- Job: lock the eccentric sleeve that swings a rotary table's worm in and out of mesh. The operator works it by hand, without tools.
- Datum: the flat deck of the cast iron body. An M6 thread runs 7 mm down from it into the sleeve's bore.
- The sleeve's clamping track lies 7.3 mm below the deck. It is 6 mm wide and 14.7 mm in radius. Marks must stay inside the track, or the sleeve will jam in its bore.
- A bought bar, 5 mm in diameter and 24 mm long, is pressed crosswise through the part as its handle.
- A 6 mm oiler, flush with the deck, has its centre 9.5 mm from the thread's axis and must stay uncovered by the part.
- Tooth load and bearing drag try to turn the sleeve with about 1.4 N m.
- Chips and coolant fall on it. 1,500 are needed a year.

This screw has to press on its tip, so its head must never reach the deck. The shank is 9.5 mm long and the track only 7.3 mm down, which leaves the head 2.2 mm clear when locked.

With friction of 0.12 at the tip alone, holding 1.4 N m takes 1.4 / (0.12 x 0.0147) = 790 N. An M6 screw needs about 0.2 x 0.006 x 790 = 0.95 N m for that, or 40 N on each end of the 24 mm bar. Fingers can manage it.

It is turned from C45 bar, threaded, cross-drilled and blackened.

- **Tip:** a 0.7 mm chamfer leaves a 4.6 mm end, which keeps its marks inside the 6 mm track.
- **Head:** 10 mm in diameter, so it passes the oiler with 1.5 mm to spare. The bar does not: it reaches 12 mm from the axis and, when locked, can stop over the oiler, 4.7 mm above the deck. So the part as drawn misses the need. At assembly, grind up to 0.5 mm off the tip, until the bar locks square to the line from screw to oiler, and renew the chamfer; each 0.1 mm lets the screw turn 36° further. The bar then clears the oiler by 9.5 - 3 - 2.5 = 4 mm, and the head still clears the deck by at least 1.7 mm.
- **Cross hole:** reamed 0.03 mm under the bar's size for a press fit, halfway up the 10 mm head. This leaves 2.5 mm of steel above and below.

The model, in FreeCAD:

```python
"""Lock screw, drawn tip up: z = 0 is the underside of the head, and +z points down into the body."""

import FreeCAD as App
import Part
from FreeCAD import Vector

PITCH = {3: 0.5, 4: 0.7, 5: 0.8, 6: 1, 8: 1.25, 36: 1.5}  # ISO metric coarse; M36 is fine
PRESS = 0.03
LOCK_SHANK = 9.5
LOCK_HEAD_D = 10
LOCK_HEAD_H = 10
BAR_D = 5
BAR_H = 14.5


def chamfered(points):
    """Corners (r, z) of a half section; a corner (r, z, c) is broken by c."""
    corners = []
    for k, (r, z, *c) in enumerate(points):
        corner = Vector(r, 0, z)
        if not c:
            corners.append(corner)
            continue
        for other in points[k - 1], points[(k + 1) % len(points)]:
            step = (Vector(other[0], 0, other[1]) - corner).normalize() * c[0]
            corners.append(corner + step)
    return corners


def half_section(points):
    corners = chamfered(points)
    return Part.Face(Part.makePolygon(corners + corners[:1]))


def stud(d, length):
    """Half section of a threaded end that stands on a shoulder at z = 0: relief, thread, chamfered tip."""
    root, relief = d / 2 - 0.7 * PITCH[d], max(2, 1.6 * PITCH[d])
    return [(root, 0), (root, relief), (d / 2, relief), (d / 2, length, 0.7 * PITCH[d]), (0, length)]


LOCK_SCREW = [(0, -LOCK_HEAD_H), (LOCK_HEAD_D / 2, -LOCK_HEAD_H, 0.5), (LOCK_HEAD_D / 2, 0), *stud(6, LOCK_SHANK)]

screw = half_section(LOCK_SCREW).revolve(Vector(0, 0, 0), Vector(0, 0, 1), 360)
hole = Part.makeCylinder(
    (BAR_D - PRESS) / 2, 2 * LOCK_HEAD_D, Vector(0, -LOCK_HEAD_D, LOCK_SHANK - BAR_H), Vector(0, 1, 0)
)

result = screw.cut(hole)
Part.show(result)
```
